In the hand's middle finger, a link makes the middle joint follow the knuckle. Datum: the knuckle pivot with the finger straight; y to the palm, z up the finger.

The link's lower pin is fixed to the palm at y −3.5, z 4.1. Its upper pin moves with the middle segment and stands at y 4.7, z 48.6 when the finger is straight. Both are hardened 2 mm pins. The middle joint is at z 46, and both joints have 3 mm axles on which the link must not catch while each bends through about 90°. At full bend the line between the pins passes 3.4 mm from the middle axle and 3.7 mm from the knuckle's. At both ends the link runs in a 2.1 mm slot.

A 10 N press on either side of the fingertip puts 190 N on it, pull or push; a hard knock puts 950 N. We build 200 hands a year, with one of these in each.

The line between the pins stays clear of both axles, so the link can be a plain straight bar with an eye at each end, 45.2 mm between centres. Its width follows from the tightest place: 3.4 mm, less 1.5 mm of axle, leaves 1.9 mm for half the bar. I make the bar 2.6 mm wide, which keeps 0.6 mm of air.

The sheet is 1.9 mm thick, to run in the 2.1 mm slot. Each eye has a radius of 2.2 mm round a 2.03 mm hole. That leaves 4.5 mm² of metal: 42 MPa at 190 N and 210 MPa in a knock. Full-hard 301, with a yield of 965 MPa, has ample reserve and wears slowly on the pins. Pushed, the bar would buckle sideways only near 1.4 kN.

The outline is cut by laser. Both eyes are then drilled and reamed in one jig, since their distance sets the angle of the finger.

The part in CadQuery (millimetres):

```python
"""First link long. The origin is the centre of the lower pin's eye, on one face of the sheet; x runs to the upper pin, z through the thickness."""

import math
import cadquery as cq

FIRST_LENGTH = {"": 43.5, " long": 46, " short": 38.5}
SHEET = 1.9  # the link's thickness
EYE = 2.2  # a link's radius round its pin
PIN_RUN = 2.03  # the eye that turns on one
FIRST_ANCHOR, FIRST_LEVER = (-3.5, 4.1), (4.7, 2.6)
FIRST_LINK_WIDE = 2.6


def link_length(anchor, lever, segment):
    return round(math.dist(anchor, (lever[0], lever[1] + segment)), 1)


FIRST_LINK = {size: link_length(FIRST_ANCHOR, FIRST_LEVER, length) for size, length in FIRST_LENGTH.items()}
length = FIRST_LINK[" long"]
pins = [(0, 0), (length, 0)]

eyes = cq.Workplane("XY").pushPoints(pins).circle(EYE).extrude(SHEET)
holes = cq.Workplane("XY").pushPoints(pins).circle(PIN_RUN / 2).extrude(SHEET)

link = (
    cq.Workplane("XY")
    .center(length / 2, 0)
    .rect(length, FIRST_LINK_WIDE)
    .extrude(SHEET)
    .union(eyes)
    .edges("|Z")
    .filter(lambda e: abs(abs(e.Center().y) - FIRST_LINK_WIDE / 2) < 1e-6)
    .fillet(2)
    .cut(holes)
)

result = link
```
